Wanted, two a year: a holder for the camera on a field robot's mast. The mast's head offers a flat face 30 mm wide and 45 mm long that leans back 27° from the vertical, with four pilot holes for 2.9 mm screws, 19 mm apart across the face and 21 mm apart along it, the upper pair 6 mm below its top edge. The camera measures 46 x 54 x 28 mm and weighs about 70 g with its plug. It has two M3 threads in its back, 28 mm apart, one above the other, and must look forward and 30° down, clear above the head. Rough ground shakes it with 5 g. Sun, dust and the odd maize leaf are to be expected.

The face looks 27° up and the camera must look 30° down, so something has to turn through 57°. A single strip of 2 mm aluminium does that with one curve: 48 mm flat on the head, a bend of 35 mm inner radius, then 78 mm straight behind the camera.

At 5 g the camera pulls with 3.4 N, at most 92 mm from the upper pair of screws. Across their holes 23 mm of the 30 mm width is left, and the stress there is about 20 MPa. 5052-H32 carries this and rolls to the curve without cracking.

All holes are 3.4 mm: four for the head, and two on the straight end for the camera, 42 and 70 mm beyond the curve. Along the curve the strip flares on the right to a shoulder, 32 mm wide in all, then narrows to a 23 mm neck. The laser cuts outline and holes in one go, rolling gives the curve, and tumbling takes off the sharp edges.

The part in FreeCAD (millimetres):

```python
"""Camera strip, drawn with the head's leaning face laid flat at z = 0: y runs up the face from the middle of the strip's lower end, z out of the face."""

import math
import FreeCAD as App
import Part
from FreeCAD import Vector

M3_CLEAR = 3.4
STRIP_W = 30
STRIP_T = 2
STRIP_LOW = 48
STRIP_R = 35
STRIP_TURN = 57
STRIP_HIGH = 78
STRIP_SHOULDER, STRIP_NECK, STRIP_SLOPE = 19, (-13, 10), 10  # across: it flares on the right along the curve, and then narrows over that length
STRIP_SCREWS = [(x, s) for x in (-9.5, 9.5) for s in (19, 40)]
CAMERA_AT = 56
CAMERA_SCREWS = (-14, 14)
X = Vector(1, 0, 0)


def sin(degrees):
    return math.sin(math.radians(degrees))


def cos(degrees):
    return math.cos(math.radians(degrees))


def bore(d, start, end):
    return Part.makeCylinder(d / 2, (end - start).Length, start, end - start)


def outline(place, points, depth):
    """The outline drawn on a place's xy plane, as a solid that goes depth each way."""
    corners = [place.multVec(Vector(x, y, -depth)) for x, y in points]
    face = Part.Face(Part.makePolygon(corners + corners[:1]))
    return face.extrude(place.Rotation.multVec(Vector(0, 0, 2 * depth)))


def strip_top():
    """On the strip's back face where its curve ends: y runs on along it, z out through its front."""
    r = STRIP_R + STRIP_T
    return App.Placement(Vector(0, STRIP_LOW + r * sin(STRIP_TURN), r * (1 - cos(STRIP_TURN))), App.Rotation(X, STRIP_TURN))


def curve_middle(r):
    return Vector(0, STRIP_LOW + r * sin(STRIP_TURN / 2), STRIP_R + STRIP_T - r * cos(STRIP_TURN / 2))


middle, edge, (left, right) = STRIP_T / 2, STRIP_W / 2, STRIP_NECK
top = strip_top()

back = [Vector(0, 0, 0), Vector(0, STRIP_LOW, 0), top.multVec(Vector(0, 0, 0)), top.multVec(Vector(0, STRIP_HIGH, 0))]
front = [Vector(0, 0, STRIP_T), Vector(0, STRIP_LOW, STRIP_T), top.multVec(Vector(0, 0, STRIP_T)), top.multVec(Vector(0, STRIP_HIGH, STRIP_T))]
profile = Part.Wire([
    Part.LineSegment(back[0], back[1]).toShape(),
    Part.Arc(back[1], curve_middle(STRIP_R + STRIP_T), back[2]).toShape(),
    Part.LineSegment(back[2], back[3]).toShape(),
    Part.LineSegment(back[3], front[3]).toShape(),
    Part.LineSegment(front[3], front[2]).toShape(),
    Part.Arc(front[2], curve_middle(STRIP_R), front[1]).toShape(),
    Part.LineSegment(front[1], front[0]).toShape(),
    Part.LineSegment(front[0], back[0]).toShape(),
])
profile.translate(X * -(STRIP_SHOULDER + 1))
strip = Part.Face(profile).extrude(X * (2 * (STRIP_SHOULDER + 1)))

chord = App.Placement(Vector(0, STRIP_LOW, middle), App.Rotation(X, STRIP_TURN / 2))
end = 2 * (STRIP_R + middle) * sin(STRIP_TURN / 2)
flare = [(edge, -STRIP_LOW), (edge, 0), (STRIP_SHOULDER, end), (STRIP_SHOULDER, end + STRIP_HIGH), (left, end + STRIP_HIGH), (left, end), (-edge, 0), (-edge, -STRIP_LOW)]
strip = strip.common(outline(chord, flare, STRIP_HIGH))
neck = [(STRIP_SHOULDER, 0), (STRIP_W, 0), (STRIP_W, STRIP_HIGH + 1), (right, STRIP_HIGH + 1), (right, STRIP_SLOPE)]
strip = strip.cut(outline(top, neck, 2 * STRIP_T))

for x, s in STRIP_SCREWS:
    strip = strip.cut(bore(M3_CLEAR, Vector(x, s, 0), Vector(x, s, STRIP_T)))
for y in CAMERA_SCREWS:
    strip = strip.cut(bore(M3_CLEAR, top.multVec(Vector(0, CAMERA_AT + y, 0)), top.multVec(Vector(0, CAMERA_AT + y, STRIP_T))))

result = strip.removeSplitter()
Part.show(result)
```
